Two crossed halves make the cutter of an air nipper; this is the upper one at the pivot. Datum: pivot axis and the set's middle plane.

- The set runs in a 9.1 mm slot. Each half swings 5.6 degrees.
- The lower half's hub has a radius of 10.5 mm and lies below the middle plane.
- The halves turn on an 8.98 mm journal. Its head is 12 mm across, from 3.5 to 4.4 mm above the plane.
- The tips are 26 mm ahead. The edges lie in a plane that starts there, 3.9 mm up, and falls 36 degrees rearward, to cut flush.
- A cone presses the tail 46 mm behind and 6.6 mm off centre, at 13 degrees, with about 450 N.
- A 4 mm spring sits 17 mm behind, its end 5 mm off centre when shut.
- Up to 800 N at mid edge, on hard wire.
- 3,000 a year.

The edge and the tail both need a hard, tough steel, so this is a high-alloy blade steel, forged to shape, milled, hardened and ground.

The half is 9 mm thick, which leaves 0.1 mm in the slot. Its underside is cut away round the pivot to an 11.2 mm radius, so the lower hub can turn there. The halves meet on a raised pad of 8.6 mm radius. The floor round it is sunk by 0.35 mm, which makes room for a 1.6 mm root radius where the stress gathers.

The edge has a 40 degree wedge, on a bevel 9.2 mm long. It lies 0.01 mm behind the flat abutment next to it, so the abutments meet first and spare the edge when hard wire lets go. A 3.2 mm relief hole ends the abutment.

The tail has a crown of 28 mm radius, so the contact moves smoothly along it as the cone advances. Its outer edges are rounded to 4 mm to run inside the cone. A 4.6 mm pocket holds the spring.

The part in FreeCAD (millimetres):

```python
"""Upper blade."""

import FreeCAD as App
import Part
from FreeCAD import Vector
from math import acos, atan2, copysign, cos, degrees, hypot, radians, sin, sqrt

LEAD_IN = 0.3  # chamfer at the mouth of the journal's hole
BLADE_T, BLADE_W = 9, 20
JAW_L, JAW_R, JAW_KNEE = 26, 23, 9.5  # pivot to tip; radius of the jaw's back, which meets the flank this far from the pivot
HUB_R, LAP_R = 10.5, 11.2
LAP_ROOT_R, LAP_RELIEF = 1.6, 0.35  # the lap's floor is sunk round its ground pad, which gives its root room for this radius
PAD_R, PAD_FOOT_R = 8.6, 9.2
LAP_FRONT = 5.5  # the lap's shoulder on the jaw ends square this far from the pivot
LAP_REAR = 8.8  # likewise on the tail, where it stops the other half's heel
STOP_OPEN, HEEL_R = 8, 5.5  # out of the body each blade opens this far, so that the spring stays pressed into its pockets
LAP_PLAY = 0.01  # each lap face lies this far from the middle plane
NOTCH_D, NOTCH_X, NOTCH_Y = 3.2, -11.8, -0.8  # relief at the root of the jaw
TIP_DROP = 0.6  # the tip lies this far under the top face
SLANT = 36  # slope of the face that holds the cutting edge
WEDGE = 40  # between that face and the bevel
EDGE_BACK = 0.01  # the edge is ground this far behind the abutment, which so takes the blow after a cut
SCOOP_L, SCOOP_R = 9.2, 1.5  # the bevel's length along the edge, and its rear corner
TAIL_X, TAIL_Y = 46, 6.6  # where the cone bears on a shut tail
CROWN_R, CROWN_END = 28, 27  # the tail's polished crown, and the slope at which it ends
TAIL_END_R = 4.5
TAIL_GAP = 1.5  # from the middle to the tail's inner face
TAIL_KNEE = 18  # the tail tapers from here
TAIL_ROUND = 4  # its outer edges, which run in the cone
RUN_OUT_R, RUN_OUT_ANGLE = 12, 48  # the rounding fades out on this arc
ROOT_R = 1.7  # between hub and tail
POCKET_X, POCKET_D, POCKET_DEPTH = 17, 4.6, 3.5  # seats of the blade spring
JOURNAL_D = 9
HEAD_T = 0.9
HEAD_SEAT_D = 12.2
HEAD_PLAY = 0.01  # under the head; with the gap between the laps, the upper blade has 0.03 of end float
SINK = 0.1  # the rivet, which forms the journal and its head, ends this far under the blades' faces
CONE = 13  # half angle where the jaws shut; any flatter, and it would lock itself when dry


def turned(x, y, angle):
    """A point of the XY plane, turned about the origin."""
    a = radians(angle)
    return x * cos(a) - y * sin(a), x * sin(a) + y * cos(a)


def on_crown(slope, r=CROWN_R):
    """The point of a tail's crown that has this slope, or one at radius r on the way to the crown's centre."""
    x, y = turned(0, -r, slope)
    return CROWN_X + x, CROWN_Y + y


def lines(*points):
    """Straight edges through points of the XY plane."""
    return Part.makePolygon([Vector(x, y, 0) for x, y in points]).Edges


def arc(start, end, r):
    """The short arc between two points of the XY plane, clockwise, or counter-clockwise if r is negative."""
    a, b = Vector(start[0], start[1], 0), Vector(end[0], end[1], 0)
    chord = b - a
    left = Vector(-chord.y, chord.x, 0) * (1 / chord.Length)
    sagitta = r - copysign(sqrt(r**2 - chord.Length**2 / 4), r)
    return Part.Arc(a, (a + b) * 0.5 + left * sagitta, b).toShape()


CROWN_X, CROWN_Y = TAIL_X - CROWN_R * sin(radians(CONE)), CROWN_R * cos(radians(CONE)) - TAIL_Y
TIP = Vector(-JAW_L, EDGE_BACK, BLADE_T / 2 - TIP_DROP)
EDGE_WAY = Vector(cos(radians(SLANT)), 0, -sin(radians(SLANT)))  # along the cutting edge, from the tip
SLANT_UP = Vector(sin(radians(SLANT)), 0, cos(radians(SLANT)))  # square to the slanted face, into the metal
BEVEL_UP = SLANT_UP * cos(radians(WEDGE)) - Vector(0, sin(radians(WEDGE)), 0)
STOP_X = LAP_REAR - LAP_ROOT_R + sqrt(LAP_ROOT_R**2 - (LAP_ROOT_R - 2 * (LAP_RELIEF + LAP_PLAY)) ** 2)  # where a heel meets the shoulder's root
HEEL = ((STOP_X - BLADE_W / 2 * sin(radians(2 * STOP_OPEN))) / cos(radians(2 * STOP_OPEN)), BLADE_W / 2)
TAPER = degrees(acos(CROWN_R / hypot(CROWN_X - TAIL_KNEE, CROWN_Y + BLADE_W / 2)) - atan2(CROWN_X - TAIL_KNEE, CROWN_Y + BLADE_W / 2))
END_X, END_Y = on_crown(CROWN_END, CROWN_R - TAIL_END_R)  # centre of the tail's end
TAIL_END = END_X + TAIL_END_R
HEAD_SEAT_DEPTH = SINK + HEAD_T + HEAD_PLAY


def blade_outline():
    """A blade half in plan."""
    half = BLADE_W / 2
    hub_x = sqrt(HUB_R**2 - half**2)
    end = (END_X + sqrt(TAIL_END_R**2 - (TAIL_GAP + END_Y) ** 2), -TAIL_GAP)

    # fillet between the heel's stop face and the hub
    x = STOP_X + HEEL_R
    y = sqrt((HUB_R + HEEL_R) ** 2 - x**2)
    k = HUB_R / (HUB_R + HEEL_R)
    heel_start = turned(STOP_X, y, 2 * STOP_OPEN)
    heel_end = turned(k * x, k * y, 2 * STOP_OPEN)

    # fillet between hub and tail
    y = ROOT_R - TAIL_GAP
    x = sqrt((HUB_R + ROOT_R) ** 2 - y**2)
    k = HUB_R / (HUB_R + ROOT_R)
    root_start, root_end = (k * x, k * y), (x, -TAIL_GAP)

    edges = [arc((-JAW_L, 0), (-JAW_KNEE, half), JAW_R)]
    edges += lines((-JAW_KNEE, half), HEEL, heel_start)
    edges.append(arc(heel_start, heel_end, -HEEL_R))
    edges.append(arc(heel_end, root_start, HUB_R))
    edges.append(arc(root_start, root_end, -ROOT_R))
    edges += lines(root_end, end)
    edges.append(arc(end, on_crown(CROWN_END), TAIL_END_R))
    edges.append(arc(on_crown(CROWN_END), on_crown(TAPER), CROWN_R))
    edges += lines(on_crown(TAPER), (TAIL_KNEE, -half), (-hub_x, -half))
    edges.append(arc((-hub_x, -half), (-HUB_R, 0), HUB_R))
    edges += lines((-HUB_R, 0), (-JAW_L, 0))
    return Part.Face(Part.Wire(edges))


def tail_rounding_path():
    """The line that the tail's rounded edges follow: from the end, over the crown, along the taper, and out of the flank."""
    knee = (TAIL_KNEE, -BLADE_W / 2)
    x0, y0 = turned(0, RUN_OUT_R, TAPER)
    x1, y1 = turned(0, RUN_OUT_R, TAPER + RUN_OUT_ANGLE)
    edges = [
        arc((TAIL_END, END_Y), on_crown(CROWN_END), TAIL_END_R),
        arc(on_crown(CROWN_END), on_crown(TAPER), CROWN_R),
    ]
    edges += lines(on_crown(TAPER), knee)
    edges.append(arc(knee, (knee[0] + x1 - x0, knee[1] + y1 - y0), -RUN_OUT_R))
    return Part.Wire(edges)


def tail_shaving():
    """What the rounding takes off the two outer edges of a tail."""
    top = BLADE_T / 2
    x, z = TAIL_END - TAIL_ROUND, top - TAIL_ROUND
    d = TAIL_ROUND * sin(radians(45))
    start, end = Vector(x, END_Y, top), Vector(TAIL_END, END_Y, z)
    edges = Part.makePolygon([
        start,
        Vector(x, END_Y, top + 1),
        Vector(TAIL_END + 1, END_Y, top + 1),
        Vector(TAIL_END + 1, END_Y, z),
        end,
    ]).Edges
    edges.append(Part.Arc(end, Vector(x + d, END_Y, z + d), start).toShape())
    shaving = tail_rounding_path().makePipeShell([Part.Wire(edges)], True, False)
    return Part.makeCompound([shaving, shaving.mirror(Vector(0, 0, 0), Vector(0, 0, 1))])


def lap_room():
    """The recess in which the other half's hub and heel turn."""
    front_y, rear_y = sqrt(LAP_R**2 - LAP_FRONT**2), sqrt(LAP_R**2 - LAP_REAR**2)
    edges = lines((-LAP_FRONT, front_y), (-LAP_FRONT, BLADE_W), (LAP_REAR, BLADE_W), (LAP_REAR, rear_y))
    edges.append(arc((LAP_REAR, rear_y), (LAP_REAR, -rear_y), LAP_R))
    edges += lines((LAP_REAR, -rear_y), (LAP_REAR, -BLADE_W), (-LAP_FRONT, -BLADE_W), (-LAP_FRONT, -front_y))
    edges.append(arc((-LAP_FRONT, -front_y), (-LAP_FRONT, front_y), LAP_R))
    face = Part.Face(Part.Wire(edges))
    lap = face.translated(Vector(0, 0, -BLADE_T / 2)).extrude(Vector(0, 0, BLADE_T))
    return lap.makeFillet(LAP_ROOT_R, [e for e in lap.Edges if abs(e.CenterOfMass.z) > BLADE_T / 4])


def blade_half(lap_side):
    """A blade half without its pivot hole; the lap is cut from its top (1) or its underside (-1)."""
    outline, shaving, lap = blade_outline(), tail_shaving(), lap_room()
    blade = outline.translated(Vector(0, 0, -BLADE_T / 2)).extrude(Vector(0, 0, BLADE_T))
    blade = blade.cut(shaving)
    blade = blade.cut(Part.makeCylinder(NOTCH_D / 2, 2 * BLADE_T, Vector(NOTCH_X, NOTCH_Y, -BLADE_T)))
    blade = blade.cut(lap.translated(Vector(0, 0, lap_side * (BLADE_T / 2 - LAP_PLAY - LAP_RELIEF))))

    # pad on which the other half runs
    pad = Part.makeCone(PAD_FOOT_R, PAD_R, LAP_RELIEF, Vector(0, 0, -lap_side * (LAP_PLAY + LAP_RELIEF)), Vector(0, 0, lap_side))
    blade = blade.fuse(pad).removeSplitter()

    # slanted face
    front, rear = TIP - EDGE_WAY * BLADE_W, TIP + EDGE_WAY * BLADE_W
    down = SLANT_UP * -BLADE_W
    waste = Part.Face(Part.makePolygon([front, rear, rear + down, front + down, front]))
    waste.translate(Vector(0, -BLADE_W, 0))
    blade = blade.cut(waste.extrude(Vector(0, 2 * BLADE_W, 0)))

    # bevel of the cutting edge
    corner = TIP + EDGE_WAY * SCOOP_L
    start, end = corner - EDGE_WAY * SCOOP_R, corner + BEVEL_UP * SCOOP_R
    middle = corner + (BEVEL_UP - EDGE_WAY) * (SCOOP_R * (1 - sin(radians(45))))
    edges = Part.makePolygon([
        start,
        corner - EDGE_WAY * JAW_L,
        corner - EDGE_WAY * JAW_L + BEVEL_UP * BLADE_W,
        corner + BEVEL_UP * BLADE_W,
        end,
    ]).Edges
    edges.append(Part.Arc(end, middle, start).toShape())
    across = EDGE_WAY.cross(BEVEL_UP) * BLADE_W
    scoop = Part.Face(Part.Wire(edges)).translated(across * -1)
    blade = blade.cut(scoop.extrude(across * 2))

    blade = blade.cut(Part.makeCylinder(POCKET_D / 2, POCKET_DEPTH, Vector(POCKET_X, -TAIL_GAP, 0), Vector(0, -1, 0)))
    return blade.removeSplitter()


half = blade_half(-1)
blade = half.mirror(Vector(0, 0, 0), Vector(0, 1, 0))

# journal, and seat of the rivet's head
seat_z = BLADE_T / 2 - HEAD_SEAT_DEPTH
blade = blade.cut(Part.makeCylinder(JOURNAL_D / 2, 2 * BLADE_T, Vector(0, 0, -BLADE_T)))
blade = blade.cut(Part.makeCylinder(HEAD_SEAT_D / 2, HEAD_SEAT_DEPTH + 1, Vector(0, 0, seat_z)))

# lead-in, which also holds the journal's grease
blade = blade.cut(Part.makeCone(JOURNAL_D / 2 + LEAD_IN, JOURNAL_D / 2, LEAD_IN, Vector(0, 0, seat_z), Vector(0, 0, -1)))

result = blade
Part.show(result)
```
